This is the lower deck of a drone hull; 60 a year, outdoors. Datum: midway among the rotors, x across, y aft, in mm.

- M3 posts above: (±115.8, -61.6), (±35.3, 62.7), (±42, 128), (±42, 168). Rear-arm block, M3: (±9, 105.5).
- Hinge pins: 5 mm spigots, 1.4 long, at (±64, -14), each pushing sideways with 390 N.
- Tabs 10 x 2: along x at (±42, -61); along y at (±65, -50) and, loaded, (±15, 112), (±15, 146).
- Warm circuit board on M3 spacers: (-12, -51.5), (32.5, -51.5), (±32.5, 25.5), (-55, -24.5).
- Aerial holders, 2.2 mm tapping screws: (±34, 186), (±44, 186).
- The rear leg passes through, 18 wide, y = 137 to 162; its wider foot lies aft of y = 200. The arm drops in from above.
- Folded front legs stand at x = ±52 to ±72, y = 61 to 87. They swing there about the hinges, never nearer than 75.

The hinge pins settle the material. A 5 mm spigot with a chamfered end bears on about 1.1 mm of plate, so 390 N gives some 71 MPa. That is light work for 1.5 mm 7075-T6, and the two pin holes are reamed so that the arms don't rattle. Everything else is drilled and routed from the same sheet, then anodised.

The outline follows the legs. The plate narrows to x = ±46 between y = 50 and 98, which leaves about 6 mm beside a folded leg. A 21 mm slot, open at the rear, lets the rear arm come down with its leg and foot attached.

The rear arm's tabs carry load, so their slots have flat ends with 1.8 mm reliefs in the corners. The lighter panels get plain round-ended slots. Four windows of 32 x 24 let air reach the circuit board. Two ears reach forward and outward to the foremost posts.

The model, in build123d:

```python
"""Bottom plate."""

import math
from build123d import *

PLATE, HULL_PLATE = 2, 1.5
TAB = 10
SLOT_PLAY = 0.1
RELIEF = 1.8  # cutter relief in the corners of square slots
M3_CLEAR = 3.3
TAPPING_CLEAR = 2.6
SIDES = (-1, 1)
HULL_HALF = 69
POST_D = 5
WALL_X = 65
BULKHEAD_Y = -61
HULL_FRONT = -66
HULL_REAR = 194
GUSSET_TAB = -50
BULKHEAD_TABS = (-42, 42)
REAR_POSTS = [(s * 42, y) for s in SIDES for y in (128, 168)]
AERIAL_X = 30
AERIAL_Y = 186
HOLDER_SCREWS = (4, 14)
POWER_HOLES = [(-12, -51.5), (32.5, -51.5), (-32.5, 25.5), (32.5, 25.5), (-55, -24.5)]
SWEEP = 34
FOLD = 120
ROOT_X = 68.5
ROOT_Y = -7.4
REAR_ROOT_Y = 62
HINGE_LEAD = 8  # the hinge stands ahead of the tube's axis
INNER_HALF = 14
OUTER_HALF = INNER_HALF + PLATE
STOP_POST = (69.5, -OUTER_HALF - POST_D / 2)  # set against the latched arm, within its clearance holes
ROOT_CLAMPS = (61, 88)
SPIGOT_HOLE = 5
REAR_TABS = (50, 84)
BLOCK_FROM = 40
BLOCK_PLATE_SCREWS = [(3.5, s * 9) for s in SIDES]
GUIDE_X = sum(ROOT_CLAMPS) / 2
GUIDE_T = 6.5
BUFFER_D = 7  # silicone tube on the post that stops the folded arm


def turned(x, y, angle, about=(0, 0)):
    c, s = math.cos(math.radians(angle)), math.sin(math.radians(angle))
    return about[0] + x * c - y * s, about[1] + x * s + y * c


def wing(along, behind, side=1):
    """The point in plan that lies so far along a front arm and so far behind its axis."""
    x, y = turned(along, behind, -SWEEP, (ROOT_X, ROOT_Y))
    return side * x, y


def swung(along, behind, fold, side):
    """The same point with the arm folded by that angle."""
    x, y = turned(along, behind + HINGE_LEAD, fold - SWEEP, wing(0, -HINGE_LEAD))
    return side * x, y


def both_sides(half):
    return half + [(-x, y) for x, y in reversed(half) if x]


HINGES = [wing(0, -HINGE_LEAD, s) for s in SIDES]
FOLD_POSTS = [swung(GUIDE_X, OUTER_HALF + GUIDE_T + BUFFER_D / 2, FOLD, s) for s in SIDES]
HULL_POSTS = [wing(*STOP_POST, s) for s in SIDES] + FOLD_POSTS + REAR_POSTS
BLOCK_HOLES = [(across, REAR_ROOT_Y + BLOCK_FROM + along) for along, across in BLOCK_PLATE_SCREWS]
REAR_CHEEK_SLOTS = [(s * (INNER_HALF + PLATE / 2), REAR_ROOT_Y + x) for s in SIDES for x in REAR_TABS]
HOLDER_HOLES = [(s * (AERIAL_X + x), AERIAL_Y) for s in SIDES for x in HOLDER_SCREWS]


def outline(points, radius, mode=Mode.ADD):
    """A polygon with rounded corners."""
    face = Face(Wire.make_polygon([Vector(p) for p in points]))
    face = face.fillet_2d(radius, face.vertices())
    add(face if face.normal_at().Z > 0 else -face, mode=mode)


def holes(points, d):
    with Locations(*points):
        Circle(d / 2, mode=Mode.SUBTRACT)


def windows(points, w, h, radius=2):
    with Locations(*points):
        RectangleRounded(w, h, radius, mode=Mode.SUBTRACT)


def slots(points, angle=0):
    """Slots that take the tabs of another plate."""
    with Locations(*points):
        SlotCenterToCenter(TAB - 0.3, PLATE + SLOT_PLAY, rotation=angle, mode=Mode.SUBTRACT)


def square_slots(points, w, h, angle):
    """Slots with flat ends, for tabs of w by h that carry load."""
    w, h = w + SLOT_PLAY, h + SLOT_PLAY
    with Locations(*points):
        Rectangle(w, h, rotation=angle, mode=Mode.SUBTRACT)
    holes([turned(i * (w - RELIEF) / 2, j * h / 2, angle, at) for at in points for i in SIDES for j in SIDES], RELIEF)


with BuildPart() as plate:
    with BuildSketch():
        outline(both_sides([(HULL_HALF, HULL_FRONT), (HULL_HALF, -35.5), wing(74.5, -23), wing(74.5, -13), wing(65, -11), wing(61, 16), (HULL_HALF, 12),
                            (HULL_HALF, 44), (46, 50), (46, 98), (HULL_HALF, 106), (HULL_HALF, 176), (54, HULL_REAR), (10.5, HULL_REAR), (10.5, 132)]), 3)
        holes(HULL_POSTS + BLOCK_HOLES + POWER_HOLES, M3_CLEAR)
        holes(HINGES, SPIGOT_HOLE)
        holes(HOLDER_HOLES, TAPPING_CLEAR)
        slots([(x, BULKHEAD_Y) for x in BULKHEAD_TABS])
        slots([(s * WALL_X, GUSSET_TAB) for s in SIDES], 90)
        square_slots(REAR_CHEEK_SLOTS, TAB, PLATE, 90)
        windows([(-33, -38), (11, -38), (-20, 7), (20, 7)], 32, 24, 5)  # air for the power board
        windows([(s * 55, 144) for s in SIDES], 14, 56, 5)
    extrude(amount=HULL_PLATE)

result = plate.part
```
